Each guide roller of a small carriage hangs below an aluminium roof on an M5 screw. This part fills the gap between roof and roller, and the screw clamps through it.

- Gap from the roof to the roller's inner ring: 4.0 mm, equal at all four rollers so that the carriage stands level.
- Inner ring: 5 mm bore, 8.6 mm outside.
- The outer ring, 17 mm across, turns; its face lies 0.5 mm below the inner ring's.
- At two of the four places the roof has a 10 mm hole round the screw. The bush in it ends 0.5 mm short of the roof's face, and the screw stands 0.6 mm off the hole's centre. The same part must serve there.
- Pocket in the roof: 19.5 mm diameter.
- Screw torque 6 N m.
- Needed: 6,000 a year.

At 6 N m an M5 screw pulls with 6 / (0.2 × 0.005) = 6 kN, and at two places this part must carry it across a 10 mm hole. That calls for a stiff washer, so I turn it from free-cutting steel.

It is 15 mm across. With the screw 0.6 off centre the rim still overlaps the hole's edge by 1.9 at the narrowest. The pressure on the aluminium is 6,000 / 98 mm² = 61 MPa. The flange is 3.4 thick, and shear at the hole's edge is 6,000 / (π × 10 × 3.4) = 56 MPa.

The roller side has a nose 8 mm across and 0.6 high, which touches the inner ring only. The wide flange then stays 1.1 mm from the turning outer ring.

The nose end is turned and the part is cut off the bar. Its back is then ground to the 4.0 length, so that all four rollers hang level. The 5.1 bore keeps it centred on the screw.

The model, in CadQuery:

```python
"""Roller spacer."""

import cadquery as cq

ROD_Z = 39.5
ROLLER_RING_W = 8
POCKET_Z = 47.5
SPACER_D, SPACER_BORE, SPACER_NOSE_D, SPACER_NOSE = 15, 5.1, 8, 0.6  # thick enough to bridge the bore of a bush, with the screw at 6 N m
SPACER_L = POCKET_Z - ROD_Z - ROLLER_RING_W / 2

spacer = (
    cq.Workplane("XY")
    .circle(SPACER_NOSE_D / 2)
    .extrude(SPACER_NOSE)
    .faces(">Z")
    .workplane()
    .circle(SPACER_D / 2)
    .extrude(SPACER_L - SPACER_NOSE)
    .faces(">Z")
    .workplane()
    .hole(SPACER_BORE)
)

result = spacer
```
